A wheel swing on a rolling robot needs an axle that service staff can pull out without a press.

- The axle lies in two reamed 10 mm holes in the legs of a steel bridge. The legs are 5 mm thick and 110 mm apart over their outer faces.
- Between the legs the swing rides on it with two bronze bushes of 10 mm bore. Each bush starts 0.5 mm inside a leg and is 8.5 mm long.
- Load: up to 340 N across the axle at each bush. Thrust along it goes from bush to bridge, not through the axle.
- The swing tilts by 4.5°.
- It goes in from one end and must not wander out.
- Dry indoor use; 120 a year.

The load acts close to the supports: from the middle of a bush to the middle of a leg is 7.25 mm. That gives 340 x 7.25 = 2,465 N mm, or 26 MPa on a 9.9 mm shank. Strength is no issue, so the bore decides the diameter, with 0.1 mm of play for assembly by hand.

I turn it from C45 in one piece with a 14 mm head, 3 mm thick, which stops it at one leg. At the other end an E-clip holds it. Its 8 mm groove starts 110.8 mm from the head, which leaves 0.8 mm of end play over the bridge. The groove lies outside the legs, so it never sees the bending.

Beyond the groove 2 mm of full diameter back up the clip, and a 0.8 mm chamfer finds the holes. Oil is enough protection in dry rooms.

CAD program (CadQuery, mm):

```python
"""Pivot pin."""

import cadquery as cq

PIVOT_D = 10
BRIDGE = (110, 364)

CLIP = (8, 16, 1)  # E-clip DIN 6799: groove, outside, thickness
PIN_R, PIN_L = PIVOT_D / 2 - 0.05, BRIDGE[0] + 0.8
PIVOT_PIN = [(0, -3), (7, -3), (7, 0), (PIN_R, 0), (PIN_R, PIN_L), (CLIP[0] / 2, PIN_L), (CLIP[0] / 2, PIN_L + 1.05), (PIN_R, PIN_L + 1.05), (PIN_R, PIN_L + 3), (PIN_R - 0.8, PIN_L + 3.8), (0, PIN_L + 3.8)]

result = cq.Workplane("XZ").polyline(PIVOT_PIN).close().revolve(360, (0, 0), (0, 1))
```
